Behind the two nose cameras of a foam aircraft sits a 280 g battery, 104 mm wide. We need a removable wall between them, 3,000 a year.

Measure from the centreline and the top of the battery's floor plate. The bay is 122 mm wide. Its walls have two pairs of upright grooves, 2.1 mm wide and reaching 64.7 mm from the centreline, for shallow and deep cameras. The lid's seat is 20.5 mm up; above that the lid leaves 58 mm each side and 42 mm of height.

A foam pad, 50 x 30 mm, goes on the front at x = -15, 20.5 mm up, and presses the action camera forward. The pilot camera, 26 mm square, is at x = 34.5, 25.5 mm up. Its three-core lead runs aft along the floor at x = 52.5.

If the straps slip in a 10 g landing, the battery pushes with 27 N.

A flat wall that slides down into grooves needs no fastener, and users can move it to suit their camera. Laser-cut 2 mm plywood fits the 2.1 mm grooves.

The plate is 129 mm wide, so it sits 3 to 4.5 mm deep in each wall. Its shoulders stop 0.5 mm below the lid's seat; above them it narrows to pass inside the lid and ends 35.5 mm up.

With 27 N spread over the battery's width, bending at mid-span is about 480 N mm. The window behind the pad leaves 21.5 mm of wood there, or 14.3 mm³, so the stress is about 33 MPa if the strips above and below the window share the load. Thin birch plywood stands about 60 MPa along its face grain but only some 10 to 20 MPa across it, so the plate must be cut from birch with the face grain along its 129 mm. That is then acceptable for a rare knock, even if the lower strip, 13.5 mm high, takes it all at 53 MPa, and the pad gives some support as well.

The window is smaller than the pad, which keeps an 8 mm border to glue to. A second window lies behind the pilot camera. A round-topped notch, 10 mm wide and 8 mm high, lets the lead through.

The model, in CadQuery:

```python
"""Camera plate. Slides down either pair of grooves in the bay's walls and keeps the battery off the cameras.

Drawn flat: x runs across from the centreline, y up, with the top of the battery's floor plate at y = 10.5. The front face is at z = 2.
"""

import cadquery as cq

SEAT_Z = 31  # the lid's seat
LENS_Z = 36
PILOT_X = 34.5
ACTION = (59, 21, 41)
ACTION_LENS_INSET = (14.5, 15.5)
PAD = (50, 30, 4)
LEAD_NOTCH, LEAD_X = (10, 8), 52.5  # the pilot camera's lead passes under the camera plate and runs along the bay's wall
FLOOR_Z = 8.5
THIN_PLY = 2
PLATE_Z = FLOOR_Z + THIN_PLY
BULKHEAD_HALF, BULKHEAD_TOP = 64.5, 46
ACTION_X = ACTION_LENS_INSET[0] - ACTION[0] / 2
ACTION_Z = LENS_Z + ACTION_LENS_INSET[1] - ACTION[2] / 2


def window(x, y, width, height):
    return cq.Workplane("XY", origin=(x, y, 0)).rect(width, height).extrude(THIN_PLY).edges("|Z").fillet(4)


shoulder = BULKHEAD_HALF - 7
half = [(BULKHEAD_HALF, PLATE_Z), (BULKHEAD_HALF, SEAT_Z - 0.5), (shoulder, SEAT_Z - 0.5), (shoulder - 7, BULKHEAD_TOP)]
plate = (
    cq.Workplane("XY")
    .polyline(half + [(-x, z) for x, z in half[::-1]])
    .close()
    .extrude(THIN_PLY)
    .edges("|Z")
    .edges(">Y")
    .fillet(5)
    .cut(window(PILOT_X - 2, LENS_Z - 1, 24, 16))
    .cut(window(ACTION_X, ACTION_Z, PAD[0] - 16, PAD[1] - 16))
    .pushPoints([(LEAD_X, PLATE_Z)])
    .slot2D(2 * LEAD_NOTCH[1], LEAD_NOTCH[0], 90)
    .cutBlind(THIN_PLY)
)

result = plate
```
